Inside a folding drone's nose, one carrier goes over the tilting camera. Coordinates: x left, y astern, z = 0 at the deck it lies on.

It must:
- screw to two bosses at (±15.2, -27.2), 3.2 mm across and level with the deck, 1.4 x 4 mm screws; the hull is open around them;
- keep two 4.6 mm camera journals down in slots that open upward, at x = ±12.5 to ±13.7, axis y = -57, z = -14.7; the slots are 4.8 mm wide there and widen upward;
- hold down a servo whose top is at z = -6.7, x = -12.5 to 2.5, y = -45 to -29;
- seat two leaf springs, 1.4 x 7 mm, upright at x = ±16.6, z = 2.9 to 9.9, bearing at y = -46.5 and -22.4; an arm pushes each inward with up to 26 N at y = -29.5;
- carry an 18 mm square GPS module at (0, -56.5), its lead leaving astern, and a flat 3.6 x 20 mm aerial;
- leave wires a way up at |x| < 12, aft of y = -33.

The roof holds its front edge down, and has ribs 0.2 mm above the springs that keep them in. 100,000 yearly.

Five jobs meet at one level, so one ABS moulding does them all: a 1.2 mm plate with everything else standing on it or hanging from it. All of it draws up or down, without slides.

Below, a key 1 mm thick goes down each bearing slot and ends in a hollow 0.1 mm clear of the journal. The camera can't climb out, yet turns freely. Two ribs stop 0.03 mm above the servo.

Above, each spring has two slotted blocks. The worst push splits by lever, 26 x 17/24.1 = 18 N on the rear block, and a 1.6 mm wall behind the leaf takes it. The leg under that block would not do so alone: the push acts 5.8 mm above the plate's middle, and its 104 N mm would twist the leg's 6.3 x 1.2 mm section at about 40 MPa, where ABS yields in shear at about 25. So a rib 1.2 mm thick and 8 mm deep joins the undersides of both legs at y = -21.2, from x = -18.5 to 18.5, and takes the moment in bending. Even if the whole push goes through the rib, 10.4 mm above its middle, 187 N mm and 18 N load it with no more than 17 MPa. The wires rise ahead of it, where 11 mm stay open. The slots open upward, so the springs drop in.

A low frame, 18.3 mm inside, places the GPS module; a gap in its rear side lets the lead out. The aerial sticks on the flat beside it. The plate is cut away between its two rear legs for the wires. Two screws suffice, as the roof holds the front.

CAD program (build123d, mm):

```python
"""Cradle. The plate over the camera: it closes the trunnion bearings, holds the servo down and carries GPS and front detents. Its underside is z = 0.."""

import math
from build123d import *

WALL, THIN, RIB = 1.2, 1.0, 1.2
DRAFT = 1.0
SLIGHT = 0.5
NO_DRAFT_TO = 3  # bosses and holes up to this height stand square
GAP = 0.1  # between pieces that only lie beside each other
SMALL_CLEAR = 1.7
SHOULDER_Z = 31
DECK_Z = SHOULDER_Z + WALL
FRONT, REAR = "front", "rear"
PIVOT = {FRONT: (25, -29.5, 35.4), REAR: (26, 35.9, 6.9)}
LEAF_T = 1.4
LEAF_H = 7
LEAF_OFF = 8.4
LEAF_SEATS, LEAF_END = (-17, 7.1), 1.4  # where the leaf bears, in y from its nose, and how far it goes on
LEAF_Z = {FRONT: 35.1, REAR: 6.4}
TILT_Y, TILT_Z = -57, 17.5
RECESS_X = 12.5
TRUNNION_D = 4.6
GEAR_M = 0.5
CAMERA_TEETH = 24
SERVO_TEETH = 42
MESH_ANGLE = 14
CENTRES = GEAR_M * (CAMERA_TEETH + SERVO_TEETH) / 2
SERVO_Y, SERVO_Z = TILT_Y + CENTRES * math.cos(math.radians(MESH_ANGLE)), TILT_Z + CENTRES * math.sin(math.radians(MESH_ANGLE))
SERVO_W = 8
SERVO_RIBS = (-9.5, -0.5)
CRADLE = [(10, -70.8), (16.2, -66), (16.2, -56), (18.9, -53), (18.9, -19.8), (12.6, -19.8), (12.6, -33)]
CRADLE_SCREW = (15.2, -27.2)
TIE_X, TIE_Y, TIE_H = 18.5, -21.2, 8  # the rib that joins the two rear legs: half its length, its place and its depth
GPS_Y = -56.5
GPS_W = 18
FACING_SIDE = Plane.YZ  # local x and y are y and z; local z is x


def lean(height, angle=DRAFT):
    return height * math.tan(math.radians(angle))


def past(value, more):
    """So much further from zero."""
    return value + math.copysign(more, value)


def both_sides(half):
    """A closed polygon from its half on +x."""
    return [*half, *((-p[0], *p[1:]) for p in reversed(half))]


def rectangle(x0, x1, y0, y1, r=0):
    (x0, x1), (y0, y1) = sorted((x0, x1)), sorted((y0, y1))
    return [(x0, y0, r), (x1, y0, r), (x1, y1, r), (x0, y1, r)]


def centred(w, h, r=0, at=(0, 0)):
    return rectangle(at[0] - w / 2, at[0] + w / 2, at[1] - h / 2, at[1] + h / 2, r)


def inward(before, here, after):
    """The mitred unit step to the left of a path."""
    a, b = ((Vector(*q[:2]) - Vector(*p[:2])).normalized() for p, q in ((before, here), (here, after)))
    return Vector(-a.Y - b.Y, a.X + b.X) / (1 + a.dot(b))


def polygon(points, z=0, inset=0, plane=Plane.XY):
    """A closed wire through points (x, y) or (x, y, corner radius), drawn in by inset."""
    if sum(p[0] * q[1] - q[0] * p[1] for p, q in zip(points, [*points[1:], points[0]])) < 0:
        points = points[::-1]
    trios = list(zip([points[-1], *points], points, [*points[1:], points[0]]))
    corners = [Vector(p[0], p[1], z) + inward(o, p, q) * inset for o, p, q in trios]
    edges, ends = [], []
    for k, p in enumerate(points):
        c = corners[k]
        a, b = (corners[k - 1] - c).normalized(), (corners[(k + 1) % len(points)] - c).normalized()
        if len(p) > 2 and p[2]:
            r, half = max(p[2] - math.copysign(1, b.cross(a).Z) * inset, 0.2), math.radians(a.get_angle(b)) / 2
            ends.append((c + a * r / math.tan(half), c + b * r / math.tan(half)))
            edges.append([Edge.make_three_point_arc(ends[-1][0], c + (a + b).normalized() * (r / math.sin(half) - r), ends[-1][1])])
        else:
            ends.append((c, c))
            edges.append([])
    return plane * Wire([e for k in range(len(points)) for e in (*edges[k], Edge.make_line(ends[k][1], ends[(k + 1) % len(points)][0]))])


def block(points, root, tip, draft=0.0, inset=0, plane=Plane.XY):
    """A polygon drawn out from the level root to the level tip, narrowing by its draft."""
    way = 1 if tip > root else -1
    face = Face(polygon([(p[0], way * p[1], *p[2:]) for p in points], 0, inset))
    solid = Solid.extrude_taper(face, (0, 0, abs(tip - root)), draft) if draft else Solid.extrude(face, (0, 0, abs(tip - root)))
    return plane.location * Location((0, 0, root), (0 if way > 0 else 180, 0, 0)) * solid


def pin(at, root, tip, d, draft=SLIGHT, plane=Plane.XY):
    """A boss, or the core of a hole: d across at its tip, and wider toward its root."""
    seat = plane.location * Location((at[0], at[1], root), (0 if tip > root else 180, 0, 0))
    height = abs(tip - root)
    return seat * (Solid.make_cone(d / 2 + lean(height, draft), d / 2, height) if draft > DRAFT or (draft and height > NO_DRAFT_TO) else Solid.make_cylinder(d / 2, height))


def rib(a, b, root, tip, t=RIB, plane=Plane.XY):
    """A drafted rib from a to b, t thick at its tip."""
    side = inward(a, ((a[0] + b[0]) / 2, (a[1] + b[1]) / 2), b) * t / 2
    corners = [(p[0] + s * side.X, p[1] + s * side.Y) for p, s in ((a, -1), (b, -1), (b, 1), (a, 1))]
    return block(corners, root, tip, SLIGHT, -lean(abs(tip - root), SLIGHT), plane)


def pair(solid):
    return [solid, solid.mirror(Plane.YZ)]


def leaf_seats(end, root, inner):
    """The two slotted blocks that hold the ends of the left detent spring, and the slot."""
    x, y, top = PIVOT[end][0] - LEAF_OFF, PIVOT[end][1], LEAF_Z[end] + LEAF_H
    blocks = [block(rectangle(inner, x + 2.2, y + seat, y + past(seat, LEAF_END + 1.1)), root, top, SLIGHT, -0.05) for seat in LEAF_SEATS]
    draft = lean(LEAF_H + 0.5, SLIGHT)
    return blocks, block(rectangle(x - LEAF_T / 2 - 0.01, x + LEAF_T / 2 + 0.25, *(y + past(seat, LEAF_END + 0.08) for seat in LEAF_SEATS)), top + 0.5, LEAF_Z[end], SLIGHT, -draft)


with BuildPart() as cradle:
    with BuildSketch():
        add(Face(polygon(both_sides(CRADLE))))
        with Locations(CRADLE_SCREW, (-CRADLE_SCREW[0], CRADLE_SCREW[1])):
            Circle(SMALL_CLEAR / 2, mode=Mode.SUBTRACT)
    extrude(amount=WALL, dir=(0, 0, 1))
    drop = Pos(0, 0, -DECK_Z)
    key = block(centred(THIN, TRUNNION_D, at=(RECESS_X + 0.7, TILT_Y)), DECK_Z, TILT_Z + 1, SLIGHT, -lean(DECK_Z - TILT_Z - 1, SLIGHT))
    add(pair(drop * (key - pin((TILT_Y, TILT_Z), 0, 20, TRUNNION_D + 2 * GAP, 0, FACING_SIDE) - block(centred(50, 8, at=(0, TILT_Y)), TILT_Z, TILT_Z + 1.8))))
    add([rib((x, SERVO_Y - 2), (x, -34), 0, SERVO_Z + SERVO_W / 2 + 0.03 - DECK_Z) for x in SERVO_RIBS])
    add(rib((-TIE_X, TIE_Y), (TIE_X, TIE_Y), 0, -TIE_H))  # keeps the springs' push from twisting the rear legs
    seats, slot = leaf_seats(FRONT, DECK_Z + WALL, PIVOT[FRONT][0] - LEAF_OFF - 2.3)
    add([part for seat in seats for part in pair(drop * seat)])
    add(pair(drop * slot), mode=Mode.SUBTRACT)
    with BuildSketch(Plane.XY.offset(WALL)):  # the frame for the GPS module, open to the rear
        with Locations((0, GPS_Y)):
            Rectangle(GPS_W + 0.3 + 2 * RIB, GPS_W + 0.3 + 2 * RIB)
            Rectangle(GPS_W + 0.3, GPS_W + 0.3, mode=Mode.SUBTRACT)
            with Locations((0, GPS_W / 2)):
                Rectangle(8, 4, mode=Mode.SUBTRACT)
    extrude(amount=2.5)

result = cradle.part
```
